- Reads the tilt of a dividing head against a degree scale on the flat side of its turning body.
- Datums: the horizontal tilt axis and the body's side face.
- Scale: radial lines, one a degree, that start at 92 mm radius and run inward to 86, 83 or 80 mm. They are read 16° above the horizontal, on the rear side.
- Seat: the flat top of the fixed base, level with the tilt axis. It runs from 95 to 131 mm behind the axis, and from the side face to 21 mm inward. Two M4 threads lie 8.5 mm inward, 111 and 122.5 mm behind the axis.
- The body turns 100° and must not be rubbed. A quarter of a degree should be readable.
- No working load; coolant, oil and wiping.
- 400 a year.

The seat is horizontal and the scale vertical, so one bend joins the two faces the pointer needs. It is cut from 2 mm brass sheet, which bends cold and does not rust in coolant. The inside bend radius is 2 mm.

The foot, 14 x 33 mm, lies on the base under two M4 screws. The blade stands outside the body's side face with a gap of 0.3 mm. A bend may come out 1° wrong, which moves the blade's top by 32 x tan 1° = 0.56 mm, more than the gap. So the bend is trued to a square, and the gap is set with a 0.3 mm feeler up the whole blade before the screws are tightened; their 4.5 mm holes give 0.25 mm each way. The body then turns without touching it.

The blade covers the outer end of the scale. Its inner edge lies at about 88.5 mm radius, so even the shortest line shows for 2.5 mm beside it. The reading line runs along the 16° radius, from 89 to 95 mm. One degree there is 89 x π/180 = 1.55 mm, and a line 0.2 mm wide covers 0.13°.

The line stands 2.3 mm in front of the scale: the gap and the sheet's thickness together. An eye 10° above or below square reads 2.3 x tan 10° = 0.41 mm wrong, or 0.26°; one that looks down at 30° reads 0.86° wrong. So a quarter of a degree is readable only from square on, with the eye at the height of the line. Someone standing at the machine looks down on it, and there the part as drawn misses the need. The blade's inner edge must be bevelled on the outside, over 4 mm, to 0.2 mm thick, and the line must run down the bevel to the edge, 0.1 mm deep. It then ends 0.5 mm in front of the scale, and an eye that looks down at 30° reads 0.5 x tan 30° = 0.29 mm wrong, or 0.19°.

The laser engraves this line in the same setting as it cuts the outline, before the bend, so the two agree. With the bevel, the line is engraved in the setting that mills it, also before the bend, and the blank is located by its outline.

The part in build123d (millimetres):

```python
"""Tilt pointer. The tilt axis is y = z = 0, with y to the rear and x inward; the body's side face is at x = -1.7."""

from math import cos, radians, sin
from build123d import *

def polar(r, angle, about=(0, 0)):
    return about[0] + r * cos(radians(angle)), about[1] + r * sin(radians(angle))


CLEARANCE = {4: 4.5, 5: 5.5, 6: 6.6, 8: 9, 10: 11}
HALF = 67
SCALE_ZERO = 164
TICK_DEEP = 0.3
POINTER_T, POINTER_OUT, POINTER_X, POINTER_SCREWS = 2, 0.3, -58.5, (111, 122.5)
CUT = Mode.SUBTRACT
POINTER_FOOT = (14, 97, 130)  # width, from y, to y
POINTER_BLADE = [(103, 0), (103, 14), (95, 22), (92, 36), (82, 36), (86, 21), (97, 11), (97, 0)]
POINTER_TICK = [polar(r, 180 - SCALE_ZERO) for r in (89, 95)]

width, front, rear = POINTER_FOOT
with BuildPart() as pointer:
    with BuildSketch(Plane.YZ):
        Polygon(*POINTER_BLADE, align=None)
    extrude(amount=-2 * POINTER_T)
    fillet(pointer.edges().filter_by(Axis.Y).group_by(Axis.Z)[0].sort_by(Axis.X)[0], 2 * POINTER_T - 0.01)
    with BuildSketch(Plane.XZ):
        with Locations((-POINTER_T, POINTER_T)):
            RectangleRounded(50, 50, POINTER_T, align=Align.MIN)
    extrude(amount=-rear, mode=CUT)
    with Locations((0, front)):
        Box(width, rear - front, POINTER_T, align=Align.MIN)
    with Locations(*[(POINTER_X + HALF + POINTER_OUT - POINTER_T, y) for y in POINTER_SCREWS]):
        Hole(CLEARANCE[4] / 2)
    with BuildSketch(Plane.YZ.offset(-2 * POINTER_T)):
        SlotArc(Edge.make_line(*POINTER_TICK), 0.2)
    extrude(amount=TICK_DEEP, mode=CUT)

result = pointer.part
```
